A breaker's toggle hangs from a latched lever. When the latch lets go, this lever swings up and collapses the toggle, even if the handle is held on. Positions are from the lever's pivot when latched, forward and down, in mm.

- Pivot: a 5 mm pin, between sleeves 3.2 mm apart.
- Toggle joint: a 5 mm rivet at (16, 14.5), between links 2.7 mm apart.
- Latch: hooks 1.7 mm over the lever's end at (12.1, 35.3), from the front. It turns on a 5 mm pin at (5, 43.5), must slip off at a friction of 0.5, and may not spring back up during the swing.
- Buffer: 9 mm in diameter at (9.5, −5.5). It stops the lever after 21°.
- Reset: a 5 mm pin at (28.8, 9.9) presses the lever down, 1.8° past the latch.
- Toggle's knee: a 6 mm pin that crosses behind the lever, at (−4.4, 26.1) when off and (−7.3, 11.4) when on. The lever must clear it.
- Load: the main springs push 520 N through the toggle joint, 20.5 mm from the pivot.
- Works dry or lightly greased; 30,000 a year.

This lever must hold hundreds of newtons and still let go easily. The latch sees about 286 N (520 × 20.5 / 37.3), so the face it holds must be hard and smooth. I blank the lever from 2.5 mm 16MnCr5, case harden it and grind that face. The thickness leaves 0.2 mm between the links.

- **Latching face.** It leans 15°, 4° steeper than the line to the pivot. The push on the latch then passes 6.1 mm from the latch's own pivot and turns it away. Friction acts at 9 mm on the face and at 2.5 mm on the latch's pin, so the latch slips off up to a friction of about 0.53 (6.1 / 11.5). A face at 20°, almost in line with the pivot, would push at only 5.3 mm and slip off only up to 0.44 (5.3 / 12), so the lever could hang on a dry latch. I ask the latch's designer for the same 15° on the latch's face, and to allow for 15% more force on whatever holds the latch (6.1 / 5.3).
- **Foot.** Behind the face a curved underside runs on for 15 mm. In a trip the end travels 13.7 mm (37.3 mm × 21°), so the foot keeps the latch down until the reset.
- **Front horn.** Its upper edge lies under the reset pin.
- **Stop edge.** A straight edge near the pivot meets the buffer after 21°.
- **Holes.** Both are 5.1 mm, for free turning on 5 mm pins.

The part in OpenSCAD (millimetres):

```openscad
// Cradle: the toggle's latched lever, seen from the side.
// x runs back from the breaker's front face and y up from its bottom; the lever's pivot lies at CRADLE.

$fn = 96;

PIVOT = [29, 83];     // the handle's pivot; the reset pin swings about it
CRADLE = [26, 100.5]; // this lever's pivot
HIP = [10, 86];       // toggle joint
STOP = [16.5, 106];   // buffer
THROW = 21;
NOSE_R = 37.3;
NOSE_ANGLE = 19;
HOOK_ANGLE = 15; // the latch's face must lean alike
BUFFER_D = 9;
PIN_D = 5;
PLAY = 0.1;
LEVER_T = 2.5;
OFF = 10;
RESET_PIN = PIVOT + turn([-30, 13], OFF); // rests on the cradle at off, and presses it under the latch

function turn(point, angle) = [
    point.x * cos(angle) - point.y * sin(angle),
    point.x * sin(angle) + point.y * cos(angle)
];

function unit(v) = v / norm(v);

// The arc, as points, that rounds the corner between two neighbours.
function fillet(before, corner, after, radius) =
    let (
        u = unit(before - corner),
        v = unit(after - corner),
        half = acos(u * v) / 2,
        centre = corner + unit(u + v) * radius / sin(half),
        side = sign(u.y * v.x - u.x * v.y), // 1 for a left turn, -1 for a right turn
        start = atan2(-u.y, -u.x) - 90 * side,
        sweep = 180 - 2 * half,
        steps = max(6, ceil(sweep * $fn / 360))
    )
    [for (i = [0 : steps])
        let (a = start + side * sweep * i / steps)
        centre + radius * [cos(a), sin(a)]];

// A plate's face from its corners [point, radius] and holes [point, diameter].
module outline(corners, holes = []) {
    n = len(corners);
    difference() {
        polygon([for (i = [0 : n - 1])
            each fillet(corners[(i + n - 1) % n][0], corners[i][0],
                        corners[(i + 1) % n][0], corners[i][1])]);
        for (hole = holes)
            translate(hole[0]) circle(d = hole[1]);
    }
}

module plate(thickness) {
    linear_extrude(height = thickness) children();
}

function nose(radius, angle = NOSE_ANGLE) = CRADLE + turn([0, -radius], -angle);

// A point of the latching face, which is ground and greased; its slope throws the latch off up to a friction of 0.53, on face and latch pin alike.
function hook(depth, stock = 0) = nose(NOSE_R) + turn([stock, depth], -HOOK_ANGLE);

stock = 0;

stop = [for (along = [3.4, -6])
    CRADLE + turn(STOP - CRADLE, THROW) + turn([along, -BUFFER_D / 2], 30)];
horn = [for (along = [10, -2.5])
    RESET_PIN + turn([along, -PIN_D / 2], 18)];
boss = [for (corner = [[5.1, -3], [5.1, 5.6], [-5.6, 5.6]])
    [CRADLE + corner, 5]];

plate(LEVER_T)
    outline(
        [
            [[-1, 80], 4],
            [hook(5.5, -stock), 1.5],
            [hook(0, -stock), 0.3],
            [nose(NOSE_R + 0.55, 7.5), 32],
            [nose(NOSE_R, -4), 1.5],
            [nose(32, -4), 1.5],
            [[21, 78], 6],
            [[21, 87], 6],
            each boss,
            [stop[0], 1],
            [stop[1], 6],
            [horn[0], 6],
            [horn[1], 1.5]
        ],
        holes = [[HIP, PIN_D + PLAY], [CRADLE, PIN_D + PLAY]]
    );
```
